Needed: 120 end caps a year for the drum of a powered prosthetic elbow. The cap closes the motor, carries a joint bearing and houses a brake. Lengths are from the motor drum's face, positive outward; angles are from the forearm's direction.

- Motor drum: 60 mm outside, 48 mm bore, four M3 threads on a 54 mm circle from 22.5°. The winding ends at -1.8 mm.
- Forearm bracket: 46 mm bore, from 3 to 7 mm.
- Joint bearing 17 × 26 × 5, from 10.5 to 15.5 mm, about 120 N.
- Rotor bearing 6 × 13 × 5, from 6.5 to 11.5 mm; its outer ring slides.
- Magnet 6 × 2 mm, flush at 15.5 mm.
- Brake collar 37.9 mm across, from 0 to 5 mm, turns in grease behind a 0.53 mm retaining ring for a 38 mm bore.
- Pawl 4 × 2 mm, sliding radially at 35°, 41 N sideways.
- Lead grommet 6 × 3.8 mm, centred on the drum's face at -15°.
- Torque: up to 72 N m.

Almost everything here is round and must share one axis, so the cap is turned from aluminium 6061. The neck comes first; the drum's spigot and the inner seats follow in one chucking.

A 60 mm flange, 3 mm thick, lies between drum and bracket, with spigots of 47.97 and 45.97 mm. The drum's spigot is 1.5 mm long and stops 0.3 mm short of the winding. The brake's chamber is 38 mm across. Its groove, 39.07 × 0.66 mm, places the retaining ring so that the collar has 0.17 mm of end play.

The neck is 17.01 mm for a tight joint bearing, and the rotor's seat is 13.01 mm so that its bearing slides. Where the two overlap, 2 mm of wall is left; 1.2 mm stays between the rotor's relief and the magnet's pocket.

Two radial channels are milled: 6 mm wide for the leads and 4.2 mm for the pawl, whose flanks take the 41 N. Below the pawl 0.85 mm of flange remains, backed by the bracket.

The model, in CadQuery:

```python
"""End cap. The motor drum's face lies at z = 17.5; +z points outward, and +x along the forearm."""

import cadquery as cq

CLEARANCE = {1.6: 1.8, 2: 2.4, 2.5: 2.9, 3: 3.4, 4: 4.5, 5: 5.5}
EDGE = 0.3
TIGHT = 0.01
SLIDE = 0.01                                # only one ring of a bearing is pressed: the other has so much play


def corners(profile):
    """A turned profile of (diameter, z) or (diameter, z, chamfer), as points (radius, z)."""
    points, out = [cq.Vector(p[0] / 2, p[1]) for p in profile], []
    for k, p in enumerate(profile):
        steps = [(points[j % len(points)] - points[k]).normalized() * p[2] for j in (k - 1, k + 1)] if len(p) > 2 else [cq.Vector()]
        out += [((points[k] + step).x, (points[k] + step).y) for step in steps]
    return out


DRUM_D, DRUM_BORE, DRUM_SPIGOT, BOLT_R = 60, 48, 46, 27
BRACKET_T = 4
MEDIAL_BRACKET = 20.5
STATOR_B = 15.7
MOTOR_END = 17.5
CLUTCH_B = 22.5
SHAFT_B = 24
ROTOR_SEATS = (11 - TIGHT, 13 + SLIDE)
WEB_IN = 28
NECK_END = WEB_IN + 5
LEAD_ANGLE, LEAD_WAY, LEAD_ROOT = -15, (6, 3.8), 20.5           # the motor's leads leave its winding's end through a channel, half in the drum and half in the cap
CAP_FACE = MEDIAL_BRACKET + BRACKET_T
BRAKE_COLLAR = 38
COLLAR_FACE = MOTOR_END
RETAINER_GROOVE = (39.07, 0.66)
RETAINER_A = COLLAR_FACE - 0.7
RETAINER_B = RETAINER_A + RETAINER_GROOVE[1]
UNLOCK_ANGLE = 35
PAWL_T = 2
PAWL_W = 4
PAWL_Z = MOTOR_END + 0.05
END_CAP = [(BRAKE_COLLAR, MOTOR_END - 1.5, EDGE), (DRUM_BORE - 0.03, MOTOR_END - 1.5, EDGE), (DRUM_BORE - 0.03, MOTOR_END), (DRUM_D, MOTOR_END, EDGE), (DRUM_D, MEDIAL_BRACKET, EDGE),
           (DRUM_SPIGOT - 0.03, MEDIAL_BRACKET), (DRUM_SPIGOT - 0.03, CAP_FACE, 0.5), (19.6, CAP_FACE), (19.6, WEB_IN), (17 + TIGHT, WEB_IN), (17 + TIGHT, NECK_END, 0.5),
           (6.05, NECK_END), (6.05, NECK_END - 2), (0, NECK_END - 2), (0, SHAFT_B + 5.8), (10.5, SHAFT_B + 5.8), (10.5, SHAFT_B + 5.2), (ROTOR_SEATS[1], SHAFT_B + 5.2), (ROTOR_SEATS[1], CLUTCH_B, EDGE),
           (BRAKE_COLLAR, CLUTCH_B), (BRAKE_COLLAR, RETAINER_B), (RETAINER_GROOVE[0], RETAINER_B), (RETAINER_GROOVE[0], RETAINER_A), (BRAKE_COLLAR, RETAINER_A)]


def radial_room(angle, width, start, floor):
    """A channel from a radius out past the drum, as a cutter leaves it."""
    end = DRUM_D / 2 + width
    return (
        cq.Workplane("XY", origin=(0, 0, STATOR_B))
        .transformed(rotate=(0, 0, angle))
        .center((start + end) / 2, 0)
        .slot2D(end - start, width)
        .extrude(floor - STATOR_B)
    )


# For the motor's leads and for the pawl, each with its floor
lead_channel = radial_room(LEAD_ANGLE, LEAD_WAY[0], LEAD_ROOT, MOTOR_END + LEAD_WAY[1] / 2)
pawl_channel = radial_room(UNLOCK_ANGLE, PAWL_W + 0.2, 14, PAWL_Z + PAWL_T + 0.1)

# End cap screws
screw_holes = (
    cq.Workplane("XY", origin=(0, 0, MOTOR_END - 0.5))
    .polarArray(BOLT_R, 22.5, 360, 4)
    .circle(CLEARANCE[3] / 2)
    .extrude(MEDIAL_BRACKET - MOTOR_END + 1)
)

result = (
    cq.Workplane("XZ")
    .polyline(corners(END_CAP))
    .close()
    .revolve(360, (0, 0, 0), (0, 1, 0))
    .cut(lead_channel)
    .cut(pawl_channel)
    .cut(screw_holes)
)
```
